- Stationary ring of a greased ball bearing that swivels in its housing. Distances are from the plane of the balls.
- Housing seat: a 46.99 mm sphere centred on that plane, with a grease groove from 3.25 to 5.75 mm in front. The ring tilts 3° each way, and grease must pass from the groove to the balls.
- Eight 7.938 mm balls on a 34.5 mm circle, with 0.02 mm of radial play. They go in with the inner ring, 29.6 mm outside, pushed aside.
- The cage is 38.1 mm across.
- A seal on each side: 41.66 mm rim, seated at 6.1 mm and 1.7 mm high. Its edge is rolled outward once in place.
- A 41.1 mm disc turns beside each seal, its outer face at 8.5 mm.
- Loads: 6,650 N radial, 1,330 N axial.
- 100,000 a year.

Ball contact needs a hard, ground raceway, so this is 100Cr6, turned from tube, hardened through, ground and honed. The outside is a 47 mm sphere, 0.01 mm over its seat, and the ring is 17 mm wide, flush with the turning discs.

The raceway has a 4.1 mm radius, slightly more than the ball's, and leaves 2.3 mm of wall behind it. The 39.2 mm bore clears the cage by 0.55 mm. With the inner ring pushed aside, it opens a 9.6 mm gap, which lets the balls in.

Each seal recess is 41.6 mm, a light press fit, with a shoulder at 6.1 mm. A groove of 42.1 mm takes the rolled edge. About 1.1 mm of rim remains outside the recess.

Two opposite 1.2 mm grease holes sit 4.7 mm from the ball plane. That leaves 0.8 mm to the raceway and to the shoulder, and they still meet the housing's groove at full tilt.

CAD program (FreeCAD, mm):

```python
"""Outer ring."""

import math

import FreeCAD as App
import Part
from FreeCAD import Vector

SEAT_D = 47  # sphere of a 204 insert, ISO 9628
OUTER_W = 17
OUTER_EDGE = 0.2
OUTER_BORE = 39.2
SEAL_SEAT_D = 41.6
SEAL_Z = 6.1  # shoulder for the seal
SEAL_FILLET = 0.5
LOCK_D, LOCK_W = 42.1, 0.8  # groove that the seal's rim is rolled into
GREASE_HOLE, GREASE_HOLE_Z = 1.2, 4.7  # midway between raceway and seal shoulder, 0.8 clear of each
BALL_D = 7.938
BALL_CIRCLE = 34.5
RACE_R = 4.1
RADIAL_PLAY = 0.02  # set by matching balls to the gauged rings
OUTER_RACE_D = BALL_CIRCLE + BALL_D + RADIAL_PLAY / 2
CARRIER_H = 1.7

seat_r = SEAT_D / 2
bore_r = OUTER_BORE / 2
seal_r = SEAL_SEAT_D / 2
lock_r = LOCK_D / 2
lock_top = SEAL_Z + CARRIER_H

# where the raceway meets the bore
race_z = math.sqrt(RACE_R**2 - (bore_r - (OUTER_RACE_D / 2 - RACE_R)) ** 2)

# ends of the edge chamfer, on the end face and on the sphere
edge_x = math.sqrt(seat_r**2 - (OUTER_W / 2) ** 2) - OUTER_EDGE
edge_angle = math.asin(OUTER_W / 2 / seat_r) - OUTER_EDGE / seat_r
sphere_x = seat_r * math.cos(edge_angle)
sphere_z = seat_r * math.sin(edge_angle)

# half section in the XZ plane
section = [
    Part.Arc(Vector(bore_r, 0, -race_z), Vector(OUTER_RACE_D / 2, 0, 0), Vector(bore_r, 0, race_z)).toShape(),
    Part.Arc(Vector(sphere_x, 0, -sphere_z), Vector(seat_r, 0, 0), Vector(sphere_x, 0, sphere_z)).toShape(),
]
for side in (1, -1):
    shoulder = Part.makePolygon([
        Vector(bore_r, 0, side * race_z),
        Vector(bore_r, 0, side * SEAL_Z),
        Vector(seal_r - SEAL_FILLET, 0, side * SEAL_Z),
    ])
    fillet = Part.Arc(
        Vector(seal_r - SEAL_FILLET, 0, side * SEAL_Z),
        Vector(
            seal_r - SEAL_FILLET * (1 - math.sqrt(0.5)),
            0,
            side * (SEAL_Z + SEAL_FILLET * (1 - math.sqrt(0.5))),
        ),
        Vector(seal_r, 0, side * (SEAL_Z + SEAL_FILLET)),
    ).toShape()
    rim = Part.makePolygon([
        Vector(seal_r, 0, side * (SEAL_Z + SEAL_FILLET)),
        Vector(seal_r, 0, side * (lock_top - LOCK_W)),
        Vector(lock_r, 0, side * (lock_top - LOCK_W)),
        Vector(lock_r, 0, side * lock_top),
        Vector(seal_r, 0, side * lock_top),
        Vector(seal_r, 0, side * OUTER_W / 2),
        Vector(edge_x, 0, side * OUTER_W / 2),
        Vector(sphere_x, 0, side * sphere_z),
    ])
    section += shoulder.Edges + [fillet] + rim.Edges

profile = Part.Face(Part.Wire(Part.sortEdges(section)[0]))
ring = profile.revolve(Vector(0, 0, 0), Vector(0, 0, 1), 360)

grease_hole = Part.makeCylinder(GREASE_HOLE / 2, SEAT_D, Vector(-seat_r, 0, GREASE_HOLE_Z), Vector(1, 0, 0))
ring = ring.cut(grease_hole)

result = ring
Part.show(result)
```
